- Keeps fingers and dropped screws off a 48 V board, while plugs and fuses stay within reach from above.
- Datum: centre of the board's top. Board 120 × 50 × 1.6, on 8 mm spacers over a metal tray; M3 screws at (±56, ±21).
- Plugs, as (x, y) width × depth: (44, 14), (40, 0) 15.6 × 8.2; (46, −15) 10.3 × 5.2; (−53, 5) 8.8 × 19.2; (−54, −11) 7.2 × 8.8; (−18, 16.5), (22, 16.5) 21.1 × 14.2; (2, 16.5) 15.4 × 14.2; (−22, −18), (−7, −18) 10.2 × 8.8; x −38, y 0, ±8.5, ±17, 12.8 × 5.9.
- Fuses, 3.8 × 11: (54, −1), (−18, 0), (2, 0), (22, 0).
- Capacitors, 16 in diameter, 25 high: (12, −15.5), (30, −15.5).
- Neighbours begin at y −28.5, y 29 and x 65.
- 10 a year.

Nineteen plugs and fuses need openings in one cover, and only ten covers are made a year. Printing in PA12 gives the openings without tools, and the material insulates.

The guard is a box with 2 mm walls and 0.5 mm of play round the board. It measures 125 × 55 mm and fits between the neighbours. Its walls reach down past the board to 0.5 mm above the tray, so a dropped screw can't roll underneath.

The deck lies 8 mm above the board, so the same 8 mm spacers serve above and below it, and one M3 screw at each corner holds everything. Each opening has 0.5 mm of play. Only the capacitors need more height. They get a hump with 1.2 mm walls and 2 mm of air over their tops, and the rest stays low for the plugs.

CAD program (FreeCAD, mm):

```python
"""Power board guard. Shuts the board in down to the tray; only the plugs and the heads of the fuses stand through its deck. The top of the board is z = 0"""

import FreeCAD as App
import Part
from FreeCAD import Vector

CLEAR = {2: 2.4, 2.5: 2.9, 3: 3.4, 4: 4.5, 5: 5.5, 6: 6.6, 8: 9}
BOARD_T = 1.6


def belt(a, b, r, z, height):
    """A block whose outline is a belt laid anticlockwise round two wheels of radius r at a and b, with b along +x from a."""
    (x0, y), (x1, _) = a, b
    outline = Part.Wire([
        Part.LineSegment(Vector(x0, y - r, z), Vector(x1, y - r, z)).toShape(),
        Part.Arc(Vector(x1, y - r, z), Vector(x1 + r, y, z), Vector(x1, y + r, z)).toShape(),
        Part.LineSegment(Vector(x1, y + r, z), Vector(x0, y + r, z)).toShape(),
        Part.Arc(Vector(x0, y + r, z), Vector(x0 - r, y, z), Vector(x0, y - r, z)).toShape(),
    ])
    return Part.Face(outline).extrude(Vector(0, 0, height))


POWER_BOARD = dict(size=(120, 50), inset=4, lift=8)
POWER_PLUGS = {"supply": (44, 14, 15.6, 8.2), "contactor": (40, 0, 15.6, 8.2), "converter": (46, -15, 10.3, 5.2), "buses": (-53, 5, 8.8, 19.2), "release": (-54, -11, 7.2, 8.8),
               "right": (-18, 16.5, 21.1, 14.2), "neck": (2, 16.5, 15.4, 14.2), "left": (22, 16.5, 21.1, 14.2), "right hand": (-22, -18, 10.2, 8.8), "left hand": (-7, -18, 10.2, 8.8),
               **{name: (-38, 17 - 8.5 * k, 12.8, 5.9) for k, name in enumerate(("neck bus", "left arm", "left swing", "right arm", "right swing"))}}
FUSES, FUSE_SIZE = {"converter": (54, -1), "right": (-18, 0), "neck": (2, 0), "left": (22, 0)}, (3.8, 11)
CAPACITORS, CAPACITOR_D, CAPACITOR_H = [(12, -15.5), (30, -15.5)], 16, 25
GUARD_WALL, GUARD_PLAY = 2, 0.5


def power_board_screws():
    (w, d), inset = POWER_BOARD["size"], POWER_BOARD["inset"]
    return [(u * (w / 2 - inset), v * (d / 2 - inset)) for u in (-1, 1) for v in (-1, 1)]


(w, d), deck, wall, play = POWER_BOARD["size"], POWER_BOARD["lift"], GUARD_WALL, GUARD_PLAY
low = play - BOARD_T - POWER_BOARD["lift"]


def around(x, y, u, v, grow, top, r=0):
    block = Part.makeBox(u + 2 * grow, v + 2 * grow, top - low, Vector(x - u / 2 - grow, y - v / 2 - grow, low))
    if r:
        block = block.makeFillet(r, [e for e in block.Edges if e.BoundBox.ZLength > 1])
    return block


def shell(grow):
    return [around(0, 0, w, d, play + grow, deck + grow, 2 + grow),
            belt(*CAPACITORS, CAPACITOR_D / 2 + play + 0.6 * grow, deck, CAPACITOR_H + 2 + grow - deck)]


body, hood = shell(wall)
guard = body.fuse(hood).removeSplitter()
for room in shell(0):
    guard = guard.cut(room)
for part in [*POWER_PLUGS.values(), *[(*p, *FUSE_SIZE) for p in FUSES.values()]]:
    guard = guard.cut(around(*part, play, deck + wall))
for x, y in power_board_screws():
    guard = guard.cut(Part.makeCylinder(CLEAR[3] / 2, wall, Vector(x, y, deck)))

result = guard.removeSplitter()
Part.show(result)
```
